Each driving wheel of a light warehouse robot gets its torque through a toothed belt. The part asked for is the large pulley on the wheel's axle.

- Belt: HTD, 3 mm pitch, 15 wide. The ratio needs 50 teeth here.
- The small pulley guides the belt's inboard edge; this one must guide the outboard edge.
- Shaft: 12 diameter, with a 4 x 4 x 10 parallel key to DIN 6885.
- The pulley is clamped between two spacer rings of 16 outside diameter, 17 apart. It is pushed on with its outboard face leading.
- Torque: 1.2 N m rated, 2.4 N m peak, in both directions.
- Room: 52 diameter inside the belt case.
- Dry, indoors, some dust.
- 8,000 a year, so cutting the teeth one pulley at a time is too dear.

At 8,000 a year a die pays, and it forms teeth, bore and keyway in one stroke. Hence sintered steel.

Fifty teeth give a tip diameter of 47 mm. The toothed length is 15.5 mm for the 15 mm belt. A single flange, 50.5 mm across and 1.5 thick, guides the outboard edge and brings the width to 17. One flange can be pressed with the teeth, on a shelf in the die; a second would have to be a separate ring.

The bore is 12.03 mm, with a 0.5 mm lead-in at the leading outboard face. At 2.4 N m the key carries 2.4/0.006 = 400 N. On about 6 x 1.5 mm of keyway wall that is 44 MPa, which is light for this material.

Six 8 mm holes on a 15 mm radius save about 35 g of powder. They leave 3.2 mm under the tooth roots.

The part in CadQuery (millimetres):

```python
"""Wheel pulley."""

import cadquery as cq
import math

SHAFT_D = 12
F7 = 0.03
LEAD_IN = 0.5  # the chamfer at the bore's outboard mouth
KEY_W = 4
KEY_REACH = 7.8
BELT_PITCH = 3
TEETH = (16, 50)
PULLEY_W = 17
PULLEY_FLANGE = (50.5, 1.5)
PITCH_LINE = 0.38


def tip_radius(teeth):
    return teeth * BELT_PITCH / math.tau - PITCH_LINE


def toothed(teeth, width):
    """The toothed body of an HTD 3M pulley."""
    return (
        cq.Workplane("XY")
        .circle(tip_radius(teeth))
        .extrude(width)
        .polarArray(tip_radius(teeth) + 0.2, 0, 360, teeth)
        .slot2D(1 + 1.9, 1.9)
        .cutBlind(width)
    )


def keyed_bore(d, depth):
    """A bore with its DIN 6885 keyway toward +X."""
    keyway = cq.Workplane("XY").center(KEY_REACH / 2, 0).rect(KEY_REACH, KEY_W).extrude(depth)
    return cq.Workplane("XY").circle(d / 2).extrude(depth).union(keyway)


def mouth(d, z, size=LEAD_IN):
    """The cone that chamfers a bore of diameter d where it opens upward at z."""
    return cq.Workplane(
        obj=cq.Solid.makeCone(
            d / 2 - size, d / 2 + size, 2 * size, cq.Vector(0, 0, z - 2 * size), cq.Vector(0, 0, 1)
        )
    )


def pressed_wheel_pulley():
    flange = (
        cq.Workplane("XY", origin=(0, 0, PULLEY_W - PULLEY_FLANGE[1]))
        .circle(PULLEY_FLANGE[0] / 2)
        .extrude(PULLEY_FLANGE[1])
    )
    holes = cq.Workplane("XY").polarArray(15, 30, 360, 6).circle(4).extrude(PULLEY_W)
    return (
        toothed(TEETH[1], PULLEY_W)
        .union(flange)
        .cut(keyed_bore(SHAFT_D + F7, PULLEY_W))
        .cut(holes)
    )


result = pressed_wheel_pulley().cut(mouth(SHAFT_D, PULLEY_W))
```
